- Job: stiffen the joint between a machine's floor plate and a lower foot plate that stands on a levelling mount.
- Datum: lower edge of the foot plate's end face; x runs away from the plate, z up, y inward from its outer side.
- Foot plate: steel, 25.4 mm thick, end face at x = 0, z = 0 to 25.4.
- Floor plate: steel, 6.35 mm thick, underside at z = 85, reaching far past the joint in x.
- A steel web, 12.7 mm thick, stands on x = 0 to 12.7 from z = 0 to 85. It starts at y = 19.05 and must be joined to this part.
- Load: 1,700 kg may rest on two of four feet, and each foot has two such joints. That is 4.2 kN upward, acting 52 mm behind the end face.
- Dry indoor floor, sometimes splashed.
- 320 a year.

The foot plate ends beside this part and 60 mm below the floor plate, so this part has to carry a moment as well as a force.

- Plate of 19.05 mm S235 fills the space up to the web, and all three weld together.
- The full 85 mm height joins both plates directly. The top edge is also 85 mm long, to spread the load along the thin floor plate.
- At the bottom it reaches only 12.7 mm out, level with the web's outer face. The sloping edge removes metal where the moment has already passed upward.
- The weakest place is the 25.4 mm high joint to the foot plate. With no help from the web and welded through, it sees 4,170 N × 52 mm / (19.05 × 25.4² / 6) = 106 MPa in bending, under half of the steel's yield.
- It can't be welded through: the plate is 19.05 mm thick and the web covers its inner side. A square corner would leave no groove for weld at the bottom, so the lower corner at the foot plate has a chamfer of 8 × 8 mm, which the laser cuts with the profile. Weld fills this groove, and an 8 mm fillet goes on top of the foot plate. These two welds lie at least 21.4 mm apart, so the fillet, with a throat of 5.7 mm, sees at most √((4,170 N × 52 mm / 21.4 mm)² + (4,170 N)²) / (5.7 × 19.05) = 101 MPa, again with no help from the web.

It is a flat profile with five straight edges, so a laser cuts it complete. It is powder coated after welding.

The part in OpenSCAD (millimetres):

```openscad
// Foot gusset, drawn lying flat: x runs away from the foot plate's end face,
// y up from its lower edge, and z through the thickness.

$fn = 96;

HALF_INCH = 12.7;
THREE_QUARTER = 19.05;
SKIRT_Z = 160;
FOOT_Z = 75;
GUSSET_L = 85;
WELD_GROOVE = 8;  // chamfer at the foot plate, filled with weld

linear_extrude(height = THREE_QUARTER)
    polygon([
        [WELD_GROOVE, 0],
        [HALF_INCH, 0],
        [GUSSET_L, SKIRT_Z - FOOT_Z],
        [0, SKIRT_Z - FOOT_Z],
        [0, WELD_GROOVE]
    ]);
```
